A servo motor has to be fixed to the coupling housing of an electric cylinder, square and in line with the screw, with 17 mm between the two faces. The motor has a 60 mm square flange, a 50 mm pilot 3 mm high, and four M4 screws on a 70 mm circle at 45° that reach 10 mm beyond its face. The housing has a 34 H7 bore, four M4 threads 13 mm deep on a 42 mm circle at −20° and every 90°, looking from the housing to the motor, and a 3 mm dowel standing out 4 mm at x = 23.25 mm. A 30 mm coupling hub on the motor's shaft starts 19 mm from the motor's face and must turn freely. Peak torque is 2.65 N m. We need 500 a year for dusty indoor machines.

Two bolt patterns meet here, so the order of fitting sets the shape: the plate is first screwed to the housing from the motor's side, and the motor then covers those screws.

Their counterbores go 8 mm deep from the motor's face, inside the 50 mm pilot seat. The seat is 3.5 mm deep, so the 4 mm heads lie 0.5 mm below its floor and clear of the pilot. Nine millimetres of plate remain under them. The motor's own M4 holes are tapped 12 mm deep and stay blind.

On the other side a 33.99 mm register, 2.5 mm long, enters the housing's bore. The middle bore is 31 mm, which clears the hub by 0.5 mm all round and leaves the register a 1.5 mm wall. Milling from 6061-T6 suits this: pilot seat and middle bore are cut together, and the register is zeroed on that bore. The dowel's hole is 3.1 mm.

The model, in CadQuery:

```python
"""Adapter plate."""

import math
import cadquery as cq

PLATE_L = 17
LEAD_IN = 0.5
EDGE = 0.3
PITCH = {2: 0.4, 2.5: 0.45, 3: 0.5, 4: 0.7, 5: 0.8, 6: 1}  # ISO coarse
CLEAR = {3: 3.4, 4: 4.5, 6: 6.6}
SINK = {3: 6, 4: 7.5, 6: 10.5}  # counterbores
DOWEL_D = 3
DOWEL_HOLE = 4.1
DOWEL_PILOT = 2.8
DOWEL_DRILL = 5
DOWEL_FREE = DOWEL_D + 0.1  # the hole for a dowel's free end: the spigot centres the joint, and the dowel only clocks it
BODY = 53
CORNER = 5
BORE = 40  # the cylinder's bore, not cut here: with BODY, the cylinder's width, it places the dowel
REGISTER_D, REGISTER_L, REGISTER_PLAY = 34, 2.5, 0.01  # h7 in the coupling housing's H7 bore: they hold the motor in line with the screw
DOWEL_AT = ((BODY + BORE) / 4, 0)
PLATE_BORE, PLATE_RECESS = 31, 3.5
PLATE_BOLT = 4
PLATE_PCD = 42
PLATE_ANGLE = -20
PLATE_SINK = 8
MOTOR_BOLT = 4
MOTOR_TAP = 12
FRAME = 60
PILOT_D = 50
MOTOR_PCD = 70


def drill_depth(size, thread):
    return thread + 3 * PITCH[size]


def on_circle(d, angles):
    return [(d / 2 * math.cos(math.radians(a)), d / 2 * math.sin(math.radians(a))) for a in angles]


def four(x, y):
    return [(x, y), (-y, x), (-x, -y), (y, -x)]


PLATE_SPOTS = four(*on_circle(PLATE_PCD, [PLATE_ANGLE])[0])
MOTOR_SPOTS = four(*on_circle(MOTOR_PCD, [45])[0])

register = REGISTER_D - REGISTER_PLAY

# plate, spigot and bores
plate = (
    cq.Workplane("XY")
    .rect(FRAME, FRAME)
    .extrude(PLATE_L)
    .edges("|Z")
    .fillet(CORNER)
    .faces(">Z")
    .workplane()
    .circle(register / 2)
    .extrude(REGISTER_L)
    .faces(">Z")
    .workplane()
    .hole(PLATE_BORE)
    .faces("<Z")
    .workplane()
    .hole(PILOT_D, PLATE_RECESS)
)

# lead-ins: spigot, motor pilot, plate bore
plate = plate.faces(">Z").edges(cq.selectors.RadiusNthSelector(-1)).chamfer(LEAD_IN)
plate = plate.faces("<Z").edges(cq.selectors.RadiusNthSelector(-1)).chamfer(LEAD_IN)
plate = plate.faces("|Z").faces(">Z[1]").edges(cq.selectors.RadiusNthSelector(0)).chamfer(LEAD_IN)

# bolt holes from underneath: sunk for the plate, tapped for the motor
plate = (
    plate.copyWorkplane(cq.Workplane("XY"))
    .pushPoints(PLATE_SPOTS)
    .circle(SINK[PLATE_BOLT] / 2)
    .cutBlind(PLATE_SINK)
    .pushPoints(PLATE_SPOTS)
    .circle(CLEAR[PLATE_BOLT] / 2)
    .cutBlind(PLATE_L)
    .pushPoints(MOTOR_SPOTS)
    .circle(MOTOR_BOLT / 2)
    .cutBlind(MOTOR_TAP)
    .pushPoints(MOTOR_SPOTS)
    .circle((MOTOR_BOLT - PITCH[MOTOR_BOLT]) / 2)
    .cutBlind(drill_depth(MOTOR_BOLT, MOTOR_TAP))
)

# dowel hole
plate = (
    plate.copyWorkplane(cq.Workplane("XY", origin=(0, 0, PLATE_L)))
    .pushPoints([DOWEL_AT])
    .cskHole(DOWEL_FREE, DOWEL_FREE + 2 * EDGE, 90, DOWEL_HOLE)
    .pushPoints([DOWEL_AT])
    .hole(DOWEL_PILOT, DOWEL_DRILL)
)

result = plate
```
